Driven by air from either side, this part moves a rod through a 63 mm bore.
- The end caps' stop faces are 115 mm apart and 50 mm across. Travel between first contacts must be 80.2 mm.
- First contact is by a rubber ring on each side, 42 mm across and 3.5 mm thick, standing 1 mm proud.
- The rod's stub is 13.96 mm across. A sleeve presses on each side round it, 24.4 mm across at its end face, with 15 kN.
- To carry: two lip seals 63 x 53 x 7; a split guide band 10 wide and 1.5 thick, 62.7 mm across; a magnet strip 5 wide and 3 thick; and an O-ring 14 x 2 at the front, against the rod.
- When the rubber is pressed flat, the piston lands on the caps. Its seal grooves must not take the blow.
- 10 bar, up to 1 m/s, -10 to +80 °C.
- 5,000 a year.

The length follows from the stops: 115 - 80.2 - 2 x 1 = 32.8 mm. Everything must fit in that, so the magnet lies under the guide band in a deeper groove at the middle, and a seal groove sits on each side.

Recesses 43 mm across and 2.5 mm deep hold the rubber rings 1 mm proud. Outside the recess a solid ring lands on the cap's 50 mm face, inside the 53 mm root of the seal grooves, so the thin lip beside each groove isn't struck.

I turn it from 6061-T6 bar. It is light, non-magnetic and strong enough for the clamping. The sleeve bears hardest at the front, round the O-ring's recess: 15 kN on 210 mm² is 71 MPa. Bore, lands and grooves are cut in one chucking, so the seals run true to the rod. The outside is 62.2 mm, so the band touches the barrel and the metal doesn't.

The part in CadQuery (millimetres):

```python
"""Piston."""

import cadquery as cq

BORE = 63
STROKE = 80
TRAVEL = STROKE + 0.2  # between the stops: the stroke may be long, never short
EDGE = 0.4  # broken edges
LEAD = 0.5  # lead-in of seats
CAP_L = 35.6
BARREL_L = 121 + STROKE - 2 * CAP_L
PILOT_L = 7.4
PISTON_D = BORE - 0.8
BUFFER_D, BUFFER_T, BUFFER_PROUD = 42, 3.5, 1  # pressed flat, a buffer has taken about 2 J, and the piston's core lands on the cap
BUFFER_SEAT_D, BUFFER_SEAT_L = BUFFER_D + 1, BUFFER_T - BUFFER_PROUD
PISTON_L = BARREL_L - 2 * PILOT_L - TRAVEL - 2 * BUFFER_PROUD
PISTON_BORE = 14
CUP_ID = 53
CUP_GROOVE_W = 7.5
CUP_LAND = 2.2
BAND_D = BORE - 0.3
BAND_T = 1.5
BAND_W = 10
BAND_GROOVE_D, BAND_GROOVE_W = BAND_D - 2 * BAND_T, BAND_W + 0.3
MAGNET_T, MAGNET_W = 3, 5
PISTON_GROOVES = [  # root diameter, width, middle
    (CUP_ID, CUP_GROOVE_W, CUP_LAND + CUP_GROOVE_W / 2), (CUP_ID, CUP_GROOVE_W, PISTON_L - CUP_LAND - CUP_GROOVE_W / 2),
    (BAND_GROOVE_D, BAND_GROOVE_W, PISTON_L / 2), (BAND_GROOVE_D - 2 * MAGNET_T, MAGNET_W + 0.1, PISTON_L / 2)]
PISTON_RING_D, PISTON_RING_L = 17.1, 2.7  # recess for an O-ring 14 x 2


piston = cq.Workplane("XY").circle(PISTON_D / 2).extrude(PISTON_L).edges("%CIRCLE").chamfer(LEAD)
for root, width, middle in PISTON_GROOVES:
    groove = cq.Workplane("XY").workplane(offset=middle - width / 2).circle(BORE / 2).circle(root / 2).extrude(width)
    piston = piston.cut(groove)

for end in (">Z", "<Z"):
    piston = piston.faces(end).workplane(origin=(0, 0, 0)).hole(BUFFER_SEAT_D, BUFFER_SEAT_L)
    piston = piston.faces(end).edges(cq.selectors.RadiusNthSelector(0)).chamfer(EDGE)

piston = (
    piston
    .faces(">Z").workplane(offset=-BUFFER_SEAT_L, origin=(0, 0, 0))
    .cskHole(PISTON_RING_D, PISTON_RING_D + 2 * LEAD, 90, PISTON_RING_L)
    .faces("<Z").workplane(offset=-BUFFER_SEAT_L, origin=(0, 0, 0))
    .cskHole(PISTON_BORE, PISTON_BORE + 2 * LEAD, 90)
)

result = piston
```
